- Upper surface of a drone's sloping tail panel, ahead of the moving flap. One is needed on each side, 200 a year.
- Panel: 447 mm long between two end fairings, constant section: symmetric, 11% thick, 201 mm chord.
- Datum: leading edge. The flap's hinge is 156 mm behind it, on the chord plane, and its round nose has a 5.8 mm radius.
- A lower skin meets it on the chord plane at the leading edge.
- Bonded inside: four ribs, at most 102 mm apart face to face, a 3 mm web 146.5 mm behind the leading edge, 10 mm flanges of the end fairings, and a 0.8 mm strip that laps both skins from the leading edge to 13 mm behind it.
- Air load about 400 Pa, either way.
- Outdoors, -15 to 40 °C. Mass this far aft must be balanced in the nose, so it counts twice.

The constant section is the gift in this brief. If the skin has no opening and no handed feature, the same piece fits the other side, where its outer end becomes the inner one, and one forming tool serves all 200.

I form it from polycarbonate, 1 mm thick. Over the widest rib gap a flat strip would bulge 0.0004 × 102⁴ / (384 × 2,300 × 0.083) = 0.6 mm, and the curve and the web reduce that. Thicker sheet would cost mass twice, here and in the nose.

The skin ends 151 mm behind the leading edge, 5 mm ahead of the hinge. There its inner face is still about 5 mm above the chord plane and the flap's nose only 3 mm, so the edge covers the gap without touching.

It is 446.8 mm long, which leaves 0.1 mm at each fairing, and its leading edge stops 0.09 mm above the chord plane for glue.

The part in CadQuery (millimetres):

```python
"""Upper tail skin. The leading edge lies at y = 922 and the chord plane at z = 0; x runs along the panel, from -495 to -48 between the fairings."""

import math
import cadquery as cq

BOND = 0.1  # glue line
PARTING = 0.09  # each half shell stands off its parting, for the glue
PAST = 3  # a forming tool reaches this far past the parting
SKIN = 1
TRAILING = 0.7  # half thickness of a trailing edge
TAIL_LE, TAIL_TE, TAIL_THICK = 922, 1123, 0.11
PANEL_FROM, PANEL_TO = -495, -48
RUDDERVATOR = dict(hinge=1078, edge=5)


def foil_point(root, wall=0.0):
    """(y, z) on the upper side of a four-digit section, at the square root of its chord's share."""
    chord = TAIL_TE - TAIL_LE

    def outside(q):
        s = q * q
        half = 5 * TAIL_THICK * chord * (0.2969 * q - 0.126 * s - 0.3516 * s ** 2 + 0.2843 * s ** 3 - 0.1036 * s ** 4) + TRAILING * s
        return TAIL_LE + chord * s, half

    y, z = outside(root)
    ahead_y, ahead_z = outside(root + 1e-6)
    dy, dz = ahead_y - y, ahead_z - z
    length = math.hypot(dy, dz)
    return y + wall * dz / length, z - wall * dy / length


def foil_side(wall=0.0):
    return [(TAIL_LE + wall, 0)] + [foil_point(k / 14, wall) for k in range(1, 15)]


def half_foil(x0, x1, wall=0.0, past=0.0):
    """The upper half of a panel; with wall and past, the room under its skin."""
    points = foil_side(wall)
    nose, tail = points[0], points[-1]
    section = (
        cq.Workplane("YZ", origin=(x0 - 2 * past, 0, 0))
        .spline(points, parameters=list(range(15)))
        .lineTo(tail[0] + past / 10, -past)
    )
    if past:
        section = section.lineTo(nose[0] - past / 10, -past)
    return section.close().extrude(x1 - x0 + 4 * past)


x0, x1 = PANEL_FROM + BOND, PANEL_TO - BOND
front = TAIL_LE - 10
back = RUDDERVATOR["hinge"] - RUDDERVATOR["edge"]

# above the parting and ahead of the ruddervator
kept = cq.Workplane(origin=(PANEL_FROM, front, PARTING)).box(
    PANEL_TO - PANEL_FROM, back - front, 50, centered=False
)

result = half_foil(x0, x1).cut(half_foil(x0, x1, SKIN, PAST)).intersect(kept)
```
